Closing the back of a braked servo motor, this piece carries the brake, the floating rear bearing (278 N radial, 90 N from its spring), the encoder board and the encoder's cover; 6,000 a year. From the face that meets the housing, going back: the housing offers a 123 mm bore and M6 threads at (35, 58) mm from the axis and every quarter turn on; the brake, with an 82 mm pilot and three M4 threads at 37.5 mm radius, sits with its back at 10 mm and reacts 12.7 N m; the 47 × 14 mm bearing starts at 10.5 mm with a 2.2 mm wave spring behind it; the 58 mm board lies at 39 mm on four M3 screws at 23 mm radius, on the shaft's line. The cover has an 89 mm bore, meets the shield at 3.5 mm, and is held by four M4 screws at (±28, ±44.5) mm; joints must keep out coolant mist.

So many seats at different depths suit one die casting in A380, turned where it matters. The plate is only 3.5 mm thick, and a dish 10 mm deep in its middle takes the brake's pilot. The outside of the same dish is turned as the cover's spigot, so one wall locates both.

The 123 mm spigot, brake pilot and bearing seat are turned in one holding, which keeps brake and bearing in line with the housing. The bearing seat is 47.02 mm, so the outer ring can slide under its spring. Both spigots have an O-ring groove.

Four 7 mm posts carry the board. Ribs beside them rise 2 mm past the posts and are turned to 58.1 mm, which centres the board better than its screws could. The plate is too thin for the cover's M4 threads, so bosses 8 mm high stand inside, tied to the spigot by short ribs.

CAD program (build123d, mm):

```python
"""Rear shield. z = 0 is the face that meets the housing and z runs toward the front, so depths going back are negative.
Names that end in _Z are counted from the motor's mounting face instead, 118 in front of that face."""

import math
from functools import cache
from build123d import *

STOCK = 0.5  # on cast faces that are machined
DRAFT, CORE_DRAFT = 1.5, 3  # die casting, degrees, outside and inside
CAST_R, LEAD_IN = 0.8, 0.5
EDGE_BREAK = 0.3  # on the cut edges of the shields that a hand meets
TAP_DRILL = {3: 2.5, 4: 3.3, 6: 5}
PITCH = {3: 0.5, 4: 0.7, 6: 1}
CLEARANCE = {3: 3.4, 4: 4.5, 6: 6.6}
DRILL_POINT = 140
CORD_GROOVE_W = 2
CORD_GROOVE_DEEP = 1.15
FLANGE = 130
FRONT_L, HOUSING_L = 15, 103
HOUSING_END_Z = -FRONT_L - HOUSING_L
FLAT, STEP, EDGE_R, ROOT_R = 42, 50, 2.5, 1  # half a flat's width, and where the corner's floor meets its steps
TIE_X, TIE_Y = 35, 58  # the shield screws, turned like a pinwheel
TIE_SCREWS = [(TIE_X, TIE_Y), (-TIE_Y, TIE_X), (-TIE_X, -TIE_Y), (TIE_Y, -TIE_X)]
REAR_REGISTER = 123
SPIGOT_L, SPIGOT_WALL, SPIGOT_PLAY = 6, 4, 0.04
PLATE_T = 3.5
DISH_DEEP, DISH_FLOOR, COVER_REGISTER = 10, 4, 89
REAR_BEARING = (20, 47, 14)  # 6204
REAR_BEARING_Z, REAR_HUB_D, REAR_HUB_FLOOR, REAR_HUB_HOLE = -128.5, 55, 3, 30
WAVE = dict(od=46.6, id=39.2, t=0.6, high=2.2)  # 90 N at this height, 3.9 free
WAVE_SEAT_Z = REAR_BEARING_Z - REAR_BEARING[2] - WAVE["high"]
POST_R, POST_D, POST_TAP_DEEP, BOARD_Z = 23, 7, 7.5, -157
BOARD_PLAY, POST_RIB_R, POST_RIB_T, REGISTER_H = 0.1, 31.5, 3.6, 2  # the posts' ribs end in a turned register that centres the board
LUG_X = 28
LUG_Y = 44.5
LUG_BOSS_D = 9
LUG_BOSS_H = 8
LUG_TAP_DEEP = 7
COVER_SCREWS = [(sx * LUG_X, sy * LUG_Y) for sx in (1, -1) for sy in (1, -1)]
BRAKE_D = 82
BRAKE_CIRCLE_R = 39.5
BRAKE_MOUNT_R = 37.5
BRAKE_SCREW_ANGLE = 30
BOARD_D = 58
FLIP = Rot(X=180)


def polar(r, degrees):
    return r * math.cos(math.radians(degrees)), r * math.sin(math.radians(degrees))


def turned(point, degrees):
    return polar(math.hypot(*point), math.degrees(math.atan2(point[1], point[0])) + degrees)


def rise(length, degrees):
    return length * math.tan(math.radians(degrees))


def rearward(z):
    """A sketch plane at z that extrudes toward the rear."""
    return Plane((0, 0, z), x_dir=(-1, 0, 0), z_dir=(0, 0, -1))


def half_section(*points):
    """A sketch of (radius, z) points, to revolve about z."""
    with BuildSketch(Plane.XZ) as section:
        Polygon(*points, align=None)
    return section.sketch


def drilled(place, d, deep):
    """A blind hole with the drill's point, entering at place along its -z."""
    with BuildPart() as hole:
        revolve(half_section((0, 0), (0, -deep - rise(d / 2, 90 - DRILL_POINT / 2)), (d / 2, -deep), (d / 2, 0)), Axis.Z)
    return place * hole.part


def drill_depth(size, tapped):
    return tapped + 3 * PITCH[size]


def tapped(place, size, deep):
    """A blind thread and the tap drill's hole under it."""
    with BuildPart() as hole:
        add(drilled(Location(), TAP_DRILL[size], drill_depth(size, deep)))
        Cylinder(size / 2, deep, align=(Align.CENTER, Align.CENTER, Align.MAX))
    return place * hole.part


def core_pin(place, d, deep, draft=DRAFT):
    """A cored hole, d across at its mouth, entering at place along its -z."""
    with BuildPart() as pin:
        revolve(half_section((0, 0), (0, -deep), (d / 2 - rise(deep, draft), -deep), (d / 2, 0)), Axis.Z)
    return place * pin.part


def circles_at(part, z):
    return [e for e in part.edges() if abs(e.bounding_box().min.Z - z) < 1e-3 and abs(e.bounding_box().max.Z - z) < 1e-3]


def face_at(part, z):
    """The largest flat face at z."""
    return part.faces().filter_by(Plane.XY).filter_by_position(Axis.Z, z - 1e-3, z + 1e-3).sort_by(SortBy.AREA)[-1]


def housing_corners():
    """The housing's outline as (x, y, corner radius)."""
    corner = [((FLANGE / 2, FLAT), EDGE_R), ((STEP, FLAT), ROOT_R), ((FLAT, STEP), ROOT_R), ((FLAT, FLANGE / 2), EDGE_R)]
    return [(*turned(point, 90 * k), r) for k in range(4) for point, r in corner]


def rounded_outline(corners):
    """A sketch of (x, y) or (x, y, corner radius) points."""
    with BuildSketch() as outline:
        Polygon(*[c[:2] for c in corners], align=None)
        for r in {c[2] for c in corners if len(c) > 2}:
            fillet([v for v in outline.vertices() if any(c[2:] == (r,) and math.dist(c[:2], (v.X, v.Y)) < 1e-4 for c in corners)], r)
    return outline.sketch


def spigot_line(register, z, way):
    """A spigot with its O-ring groove, from the shoulder at z to the chamfered end, as (radius, z) points."""
    r, near = (register - SPIGOT_PLAY) / 2, (SPIGOT_L - CORD_GROOVE_W) / 2
    line = [(r, 0), (r, near), (r - CORD_GROOVE_DEEP, near), (r - CORD_GROOVE_DEEP, near + CORD_GROOVE_W), (r, near + CORD_GROOVE_W), (r, SPIGOT_L - LEAD_IN), (r - LEAD_IN, SPIGOT_L)]
    return [(radius, z + way * along) for radius, along in line]


DISH_BACK = -DISH_DEEP - DISH_FLOOR
WAVE_SEAT = WAVE_SEAT_Z - HOUSING_END_Z
HUB_BACK = WAVE_SEAT - REAR_HUB_FLOOR
POST_TOP = BOARD_Z - HOUSING_END_Z


@cache
def rear_shield_casting():
    back, top = -PLATE_T - STOCK, SPIGOT_L + STOCK
    spigot_r, room_r, dish_r = REAR_REGISTER / 2 + STOCK, REAR_REGISTER / 2 - SPIGOT_WALL, COVER_REGISTER / 2 + STOCK
    pilot_r, seat_r = BRAKE_D / 2 - STOCK, REAR_BEARING[1] / 2 - STOCK
    with BuildPart() as casting:
        revolve(half_section(
            (spigot_r, top), (room_r + 0.4, top), (room_r, 0), (pilot_r + STOCK / 2, 0), (pilot_r - STOCK / 2, STOCK - DISH_DEEP),
            (seat_r + STOCK / 2, STOCK - DISH_DEEP), (seat_r - STOCK, WAVE_SEAT + STOCK), (REAR_HUB_HOLE / 2, WAVE_SEAT + STOCK), (REAR_HUB_HOLE / 2 + 0.2, HUB_BACK),
            (REAR_HUB_D / 2, HUB_BACK), (REAR_HUB_D / 2 + 0.5, DISH_BACK), (dish_r - 0.2, DISH_BACK), (dish_r + 0.1, back), (spigot_r + 0.2, back), (spigot_r + 0.2, STOCK)), Axis.Z)
        fillet([e for e in circles_at(casting.part, DISH_BACK) if e.radius < BRAKE_CIRCLE_R] + [e for e in circles_at(casting.part, 0) if e.radius > STEP], 1.5)
        fillet([e for z, r in ((back, dish_r), (STOCK - DISH_DEEP, pilot_r), (WAVE_SEAT + STOCK, seat_r)) for e in circles_at(casting.part, z) if abs(e.radius - r) < 1], CAST_R)
        with BuildPart() as plate:
            with BuildSketch(rearward(STOCK)):
                add(rounded_outline(housing_corners()))
            extrude(amount=STOCK - back, taper=DRAFT)
            Cylinder(REAR_REGISTER / 2, 4 * PLATE_T, mode=Mode.SUBTRACT)
        with BuildSketch():
            with Locations(*COVER_SCREWS):
                Circle(LUG_BOSS_D / 2)
        extrude(amount=LUG_BOSS_H, taper=CORE_DRAFT)
        with BuildSketch():
            with Locations(*[Pos(x, y) * Rot(Z=math.degrees(math.atan2(y, x))) for x, y in COVER_SCREWS]):
                Rectangle(room_r + 1 - math.hypot(LUG_X, LUG_Y), LUG_BOSS_D - 1, align=(Align.MIN, Align.CENTER))
        extrude(amount=SPIGOT_L, taper=CORE_DRAFT)
        with BuildSketch(rearward(HUB_BACK)):
            with PolarLocations(POST_R, 4, 45):
                Circle(POST_D / 2)
        extrude(amount=HUB_BACK - POST_TOP + STOCK, taper=DRAFT)
        with BuildPart() as ribs:
            with BuildSketch(rearward(DISH_BACK)):
                with PolarLocations(REAR_HUB_D / 2 - 2, 4, 45):
                    Rectangle(POST_RIB_R - REAR_HUB_D / 2 + 2, POST_RIB_T, align=(Align.MIN, Align.CENTER))
            extrude(amount=DISH_BACK - POST_TOP + REGISTER_H, taper=DRAFT)
            add(core_pin(Pos(Z=POST_TOP - REGISTER_H) * FLIP, BOARD_D + BOARD_PLAY - STOCK, REGISTER_H - STOCK, CORE_DRAFT), mode=Mode.SUBTRACT)
        for x, y in COVER_SCREWS:
            add(core_pin(Pos(x, y, back) * FLIP, TAP_DRILL[4] - 0.1, LUG_TAP_DEEP + 1), mode=Mode.SUBTRACT)
    return casting.part


def rear_seat_line():
    pilot, seat = BRAKE_D / 2, REAR_BEARING[1] / 2 + 0.01
    return [(pilot + LEAD_IN, 0), (pilot, -LEAD_IN), (pilot, -DISH_DEEP), (seat + LEAD_IN, -DISH_DEEP), (seat, -DISH_DEEP - LEAD_IN), (seat, WAVE_SEAT), (REAR_HUB_HOLE / 2 - 1, WAVE_SEAT)]


def cover_spigot_line():
    *line, (r, _), (end_r, _) = spigot_line(COVER_REGISTER, -PLATE_T, -1)
    return [*line, (r, DISH_BACK + LEAD_IN), (end_r, DISH_BACK)]


def board_seat_line():
    r, top = (BOARD_D + BOARD_PLAY) / 2, POST_TOP - REGISTER_H
    return [(r + LEAD_IN, top), (r, top + LEAD_IN), (r, POST_TOP), (POST_R - POST_D, POST_TOP)]


with BuildPart() as shield:
    add(rear_shield_casting())
    revolve(half_section(*spigot_line(REAR_REGISTER, 0, 1), (REAR_REGISTER / 2 - LEAD_IN - 1, SPIGOT_L + 1), (FLANGE, SPIGOT_L + 1), (FLANGE, 0)), Axis.Z, mode=Mode.SUBTRACT)
    revolve(half_section(*rear_seat_line(), (0, WAVE_SEAT), (0, 0)), Axis.Z, mode=Mode.SUBTRACT)
    revolve(half_section(*cover_spigot_line(), (BRAKE_D / 2, POST_TOP), (FLANGE, POST_TOP), (FLANGE, -PLATE_T)), Axis.Z, mode=Mode.SUBTRACT)
    chamfer(face_at(shield.part, -PLATE_T).outer_wire().edges(), EDGE_BREAK)
    revolve(half_section(*board_seat_line(), (POST_R - POST_D, POST_TOP - REGISTER_H)), Axis.Z, mode=Mode.SUBTRACT)
    with Locations(*TIE_SCREWS):
        Hole(CLEARANCE[6] / 2, PLATE_T)
    with Locations((0, 0, -DISH_DEEP)):
        with PolarLocations(BRAKE_MOUNT_R, 3, BRAKE_SCREW_ANGLE):
            Hole(CLEARANCE[4] / 2, DISH_FLOOR)
    for x, y in COVER_SCREWS:
        add(tapped(Location((x, y, -PLATE_T), (180, 0, 0)), 4, LUG_TAP_DEEP), mode=Mode.SUBTRACT)
    for k in range(4):
        add(tapped(Location((*polar(POST_R, 45 + 90 * k), POST_TOP), (180, 0, 0)), 3, POST_TAP_DEEP), mode=Mode.SUBTRACT)

result = shield.part
```
